Rubber mud flaps hang ahead of or behind the wheels of a heavy yard vehicle. This part clamps a flap's upper edge to the mudguard.

- The flap is 8 mm thick and 470 mm wide, and its upper edge stands 50 mm above the bolts.
- The mudguard behind it is 8 mm steel with two tapped M8 holes, 340 mm apart.
- The bolts are M8 × 20 and should use the mudguard's whole thickness.
- Without a clamp, the rubber would tear at the bolt heads when the flap is blown about at 30 km/h or catches on something.
- Constant spray, grit and salt.
- Flaps are changed on site with one spanner.
- Yearly need: 240.

The bolts fix the thickness. 20 mm less 8 of rubber and 8 of mudguard leaves 4 mm, so the strip is 4 mm plate.

It is 460 × 40 mm, which spreads the two bolts' grip across nearly the whole flap. Its ends stay 5 mm inside the rubber's edges, so they don't catch. At 40 mm high, it leaves 15.5 mm of steel above and below each 9 mm hole.

Stainless 304 suits the place. Grit would soon wear paint or zinc off a part this exposed, and the strip must still come off when the flap is worn out.

It is laser-cut in one pass with its holes and 8 mm corner radii, and needs no bending.

The part in CadQuery (millimetres):

```python
"""Flap strip."""

import cadquery as cq

CLEAR = {6: 6.6, 8: 9, 10: 11, 12: 13.5, 16: 17.5, 20: 22, 24: 26}  # ISO 273 clearance holes
MUDGUARD_W = 470
FLAP_BOLTS = [(-170, 0), (170, 0)]


def make_flap_strip():
    return (
        cq.Workplane("XY")
        .box(MUDGUARD_W - 10, 40, 4)
        .edges("|Z")
        .fillet(8)
        .faces(">Z")
        .workplane(origin=(0, 0, 0))
        .pushPoints(FLAP_BOLTS)
        .hole(CLEAR[8])
    )


result = make_flap_strip()
```
